Please design the top fitting of a drone's instrument mast. Above it lies a 6 mm plastic plate carrying a satellite receiver with compass and a light sensor. The plate has three pilot holes for 2.2 mm thread-forming screws on a 26 mm circle, one of them on the +x side of the mast's axis. Their heads are 4.2 mm across and go in from below, with a straight driver.

From below comes a 5 mm rod with a 2.05 mm cross hole 6 mm from its end, along y, for a dowel 8 mm long. The compass has to keep its heading to the rod.

A knock puts 16 N sideways on the plate. The fitting lives outdoors in dust and dew. Yearly need: 60.

This is a flange on a socket, both round, so I turn it from 6061 bar, face it in a second chucking and anodise it.

The flange is 36 mm across and 2 mm thick. The screw circle has a 13 mm radius, so the 4.2 mm heads reach from 10.9 to 15.1 mm. They sit fully on the flange, and the neck, at most 6.5 mm in radius, leaves the driver a straight way in. The three holes are 2.5 mm, clear of the thread, so the screws pull the plate down.

The whole piece is 16 mm high. Its socket is 5.1 mm by 12 mm deep for a bonded rod, with a 1.95 mm wall. A 2.5 mm hole goes on through the flange; without it, trapped air would push the rod and glue back out.

A 2.05 mm cross hole, 6 mm from the socket's mouth, takes the dowel. It is drilled in a jig together with the flange holes, which ties the plate's heading to the rod.

The part in build123d (millimetres):

```python
"""Mast head, drawn upside down: the plate's seat is at z = 0 and the socket opens upward. Turn it over about x for use."""

from build123d import *

CLEAR_22 = 2.5
BOND = 0.1
MAST_D = 5
MAST_HEAD_H = 16
MAST_SEAT = 12
MAST_PIN_HOLE = 2.05
MAST_FLANGE = 2
MAST_PCD = 26


def facing(at, way):
    """A place whose z axis points along way."""
    return Location(Plane(origin=at, z_dir=way))


def outline(points, radius=0):
    """A polygon, with all its corners rounded if a radius is given."""
    clockwise = sum(a[0] * b[1] - b[0] * a[1] for a, b in zip(points, [*points[1:], points[0]])) < 0
    with BuildSketch() as sketch:
        Polygon(*(points[::-1] if clockwise else points), align=None)
        if radius:
            fillet(sketch.vertices(), radius)
    return sketch.sketch


def profile(points):
    """A half section (radius, height) to revolve about z."""
    return Plane.XZ * outline(points)


MAST_HEAD_SKIN = [(18, 0), (18, MAST_FLANGE), (6.5, MAST_FLANGE), (4.5, MAST_FLANGE + 2), (4.5, MAST_HEAD_H - 0.5), (4, MAST_HEAD_H)]

with BuildPart() as head:
    revolve(profile([(0, 0), *MAST_HEAD_SKIN, (0, MAST_HEAD_H)]), Axis.Z)
    with Locations((0, 0, MAST_HEAD_H)):
        CounterBoreHole(2.5 / 2, (MAST_D + BOND) / 2, MAST_SEAT)  # the small bore vents the glue
    with PolarLocations(MAST_PCD / 2, 3):
        Hole(CLEAR_22 / 2)
    with Locations(facing((0, 0, MAST_HEAD_H - MAST_SEAT / 2), (0, 1, 0))):
        Hole(MAST_PIN_HOLE / 2)

result = head.part
```
